A small servo for model yachts needs a floor under its circuit board, 40,000 times a year. Taking heights from the outer bottom face, the case above it starts at 3.8 mm and measures 23.4 × 12 mm outside and 21.8 × 10.4 mm inside; the board, 19 × 9 × 0.8 mm with its corners cut off at 45° by 1.9 mm and centred at x = −0.3, has its underside at 1.35 mm, with parts up to 0.4 mm high below it and one taller capacitor at x = 3.6. On the board stands the motor, 10 mm round with flats at x = 2.2 and 10.2. The lead's three cores, 1.2 mm thick, leave through a notch in the middle of the case's end wall at −x, 4.2 mm wide and 1 mm high, where the cover's rim grips them and a bead of silicone, put on after the case is closed, fills the gaps round them. Four 1.2 × 18 mm screws with heads 2 mm wide and 0.5 mm high enter from below at (±10.1, ±4.4) and clamp the whole case, and nothing may stand out under the bottom; spray reaches it.

The screws clamp the case through this part, so its corners matter more than its floor. I mould it in PA6-GF30 with a 0.7 mm floor and 0.8 mm walls.

Each screw head sits in a corner notch 0.6 mm deep, which keeps its 0.5 mm from standing out under the bottom. A post above each notch thickens the plastic under the head to 1.35 mm.

Eight separate ribs, 0.7 mm wide, pass the board with at least 0.2 mm to spare, rise 0.8 mm above the rim and locate the cover in the case with 0.05 mm of play. Their tips are bevelled so that they find their way in.

By themselves, the plain rim and the screw holes, which are 0.2 mm wider than the screws and open into the case, would let spray through to the board. So the rim and the undersides of the screw heads get a thin bead of silicone as the case is closed. It is a neutral-curing grade, because the acid from the common kind corrodes copper. The screws squeeze it to a film, so the heads, with 0.1 mm to spare, stay within their notches. Whoever opens the case has to cut the bead at the rim, and renew the silicone there and under the heads.

Two low ribs and the two corner pads at the −x end stop 0.2 mm under the board and back it if it is pressed. The other two pads end just short of its cut corners; there the rib at x = 8.4 backs it. A dimple 0.2 mm deep gives the capacitor its room.

The model, in CadQuery:

```python
"""Bottom cover."""

import math
import cadquery as cq

CASE_L = 23.4
CASE_W = 12
WALL, CORNER_R, EDGE_R, INNER_R, DRAFT = 0.8, 0.8, 0.15, 0.25, 0.5
SLOPE = math.tan(math.radians(DRAFT))
BOTTOM_H, FLOOR = 3.8, 0.7
SEAM_Z = 15.1
MIDDLE_H = SEAM_Z - BOTTOM_H
SCREW_X, SCREW_Y = 10.1, 4.4
SCREW_SPOTS = [(sx * SCREW_X, sy * SCREW_Y) for sx in (-1, 1) for sy in (-1, 1)]
SCREW_HOLE_D = 1.4
RECESS_R, RECESS_DEPTH = 1.1, 0.6  # the screw heads sit in notches at the corners
LIP_H = 0.8
LIP_PLAY = 0.05
LEAD_IN = 0.3
WELL_DEPTH = 0.3
WELL_Z = SEAM_Z - WELL_DEPTH
UNDER_DECK_Z = WELL_Z - WALL
MODULE = 0.3
MOTOR_PINION, FIRST_WHEEL = (MODULE, 7, 0.6, 2.94), (MODULE, 31, -0.6, 9.57)
PINION, WHEEL = (MODULE, 8, 0.53, 3.24), (MODULE, 32, -0.53, 9.9)  # gears, each as module, teeth, profile shift and tip diameter; here they only place the motor
OUTPUT_X = -5.5
PIN_X = OUTPUT_X + MODULE * (PINION[1] + WHEEL[1]) / 2
MOTOR_X = PIN_X + MODULE * (MOTOR_PINION[1] + FIRST_WHEEL[1]) / 2
POST_R = 1.3
MOTOR_FLATS = 8
MOTOR_L = 12
MOTOR_SINK = 0.15
RIB_T = 0.7
MOTOR_Z = UNDER_DECK_Z + MOTOR_SINK
BOARD_W = 9
BOARD_T = 0.8
BOARD_Z = MOTOR_Z - MOTOR_L - BOARD_T
CAPACITOR_X, DIMPLE_D, DIMPLE_DEPTH = 3.6, 2, 0.2  # the motor's capacitor is the one part under the board that is over 0.4 high
BOARD_RIBS_X, BOARD_RIB_L, SIDE_RIBS_X, END_RIB_Y, BOARD_PLAY = (-6.6, 8.4), 4, (-5.5, 0), 2.8, 0.2


def rounded_rect(length, width, radius):
    """A rectangle with rounded corners."""
    return cq.Sketch().rect(length, width).vertices().fillet(radius)


def corner_blocks(radius):
    """The plan of blocks that reach from that radius round each screw out over the corners of the case."""
    reach = CASE_W / 2
    shift = reach / 2 - radius
    return (
        cq.Sketch()
        .rarray(2 * (SCREW_X + shift), 2 * (SCREW_Y + shift), 2, 2)
        .rect(reach, reach)
        .reset()
        .vertices()
        .fillet(radius)
    )


rim = cq.Workplane("XY", origin=(0, 0, BOTTOM_H))  # sealed with silicone as the case is closed, like the undersides of the screw heads
floor = cq.Workplane("XY", origin=(0, 0, FLOOR))

cover = (
    rim.placeSketch(rounded_rect(CASE_L, CASE_W, CORNER_R + MIDDLE_H * SLOPE))
    .extrude(-BOTTOM_H, taper=DRAFT)
    .faces("<Z")
    .edges()
    .fillet(EDGE_R)
)

# The drafted room inside the shell, with its inside corners rounded
room = (
    rim.placeSketch(rounded_rect(CASE_L - 2 * WALL, CASE_W - 2 * WALL, CORNER_R))
    .extrude(FLOOR - BOTTOM_H, taper=DRAFT)
    .faces("<Z")
    .edges()
    .fillet(INNER_R)
)
cover = cover.cut(room)

# Posts and pads over the screw heads, and ribs that back the board
for radius, top in ((POST_R, BOARD_Z + BOARD_T - BOARD_PLAY), (RECESS_R + WALL, BOARD_Z - BOARD_PLAY)):
    within = floor.placeSketch(rounded_rect(CASE_L - WALL, CASE_W - WALL, CORNER_R)).extrude(top - FLOOR)
    blocks = floor.placeSketch(corner_blocks(radius)).extrude(top - FLOOR)
    cover = cover.union(blocks.intersect(within))
cover = cover.union(
    floor.pushPoints([(x, 0) for x in BOARD_RIBS_X])
    .rect(RIB_T, BOARD_RIB_L)
    .extrude(BOARD_Z - BOARD_PLAY - FLOOR)
)

# Dimple under the motor's capacitor
cover = cover.cut(floor.moveTo(CAPACITOR_X, 0).circle(DIMPLE_D / 2).extrude(-DIMPLE_DEPTH))

# Eight ribs pass the board and rise above the rim, to locate the cover in the middle case
side_ribs = [("YZ", x, way, BOARD_W / 2 + BOARD_PLAY, CASE_W / 2 - WALL) for x in SIDE_RIBS_X for way in (-1, 1)]
end_ribs = [("XZ", side * END_RIB_Y, way, MOTOR_X + MOTOR_FLATS / 2 + BOARD_PLAY, CASE_L / 2 - WALL) for side in (-1, 1) for way in (-1, 1)]
for plane, offset, way, inner, wall in side_ribs + end_ribs:
    outline = [(inner, FLOOR), (wall + WALL / 2, FLOOR), (wall + WALL / 2, BOTTOM_H), (wall - LIP_PLAY, BOTTOM_H),
               (wall - LIP_PLAY, BOTTOM_H + LIP_H - LEAD_IN), (wall - EDGE_R, BOTTOM_H + LIP_H),
               (inner + EDGE_R, BOTTOM_H + LIP_H), (inner, BOTTOM_H + LIP_H - LEAD_IN)]
    rib = (
        cq.Workplane(plane)
        .workplane(offset=offset)
        .polyline([(way * u, z) for u, z in outline])
        .close()
        .extrude(RIB_T / 2, both=True)
    )
    cover = cover.union(rib)

# Corner notches for the screw heads, and the screws' holes
cover = cover.cut(cq.Workplane("XY").placeSketch(corner_blocks(RECESS_R)).extrude(RECESS_DEPTH))
cover = cover.cut(
    cq.Workplane("XY").pushPoints(SCREW_SPOTS).circle(SCREW_HOLE_D / 2).extrude(BOARD_Z + BOARD_T)
)

result = cover
```
